On the back of each joint motor's brake an angle sensor board has to sit over one or two turning magnets. You design what holds it. Datum: the brake's back face and the shaft's axis.

The board is 36 × 36 and 1 thick, with two 3.2 mm holes at (-14, -14) and (14, 14). The brake has M3 threads, 8 deep, at the same spots. The magnets are Ø24 outside and stand 5 mm proud of the brake; the board's underside should be 1 mm above them. A cable holder's foot fills x from 19.5 outward, for y within ±13, and its body starts at x = 26. The sensors are magnetic. There is no load beyond the board's weight. Twelve a year.

The gap to the magnets sets the height: 5 mm plus 1 makes 6. The faces must be flat and parallel, since the sensors read best at an even gap, so I mill it from plate. 6061 is not magnetic and leaves the field alone.

The body is a square of 38 that carries the whole board and stays 0.5 mm clear of the cable holder's foot. A bore of 32 leaves 4 mm all round the magnets. Two 3.4 mm holes let one pair of M3 × 12 screws clamp board and mount together, with 5 mm in the brake's threads. Between each hole and the bore 2 mm of metal remains.

Four diagonal arms, 3 thick and 6 wide, reach out to a radius of 32. They end short of the holder's body.

The model, in OpenSCAD:

```openscad
// Encoder mount.

$fn = 96;

BLEND = 3.5;  // radius of inside corners
MOUNT_H = 6;
ARM_H = 3;
ARM_L = 64;
ARM_W = 6;
CORNER_R = 2;
BORE_D = 32;
SCREW_D = 3.4;
ENCODER_W = 36;
ENCODER_HOLES = [[-14, -14], [14, 14]];
eps = 0.01;

side = ENCODER_W + 2;

module oblong(length, width, radius) {
    offset(r = radius)
        square([length - 2 * radius, width - 2 * radius], center = true);
}

// Shapes joined, with the cutter's radius in each inside corner.
module blended(radius = BLEND) {
    offset(r = -radius)
        offset(delta = radius)
            children();
}

// A hole through the full height of the mount.
module drill(diameter) {
    translate([0, 0, -eps])
        cylinder(d = diameter, h = MOUNT_H + 2 * eps);
}

module encoder_mount() {
    difference() {
        union() {
            linear_extrude(MOUNT_H)
                oblong(side, side, CORNER_R);
            linear_extrude(ARM_H)
                blended() {
                    square(side, center = true);
                    for (angle = [45, -45])
                        rotate(angle)
                            oblong(ARM_L, ARM_W, CORNER_R);
                }
        }
        drill(BORE_D);
        for (spot = ENCODER_HOLES)
            translate(spot)
                drill(SCREW_D);
    }
}

encoder_mount();
```
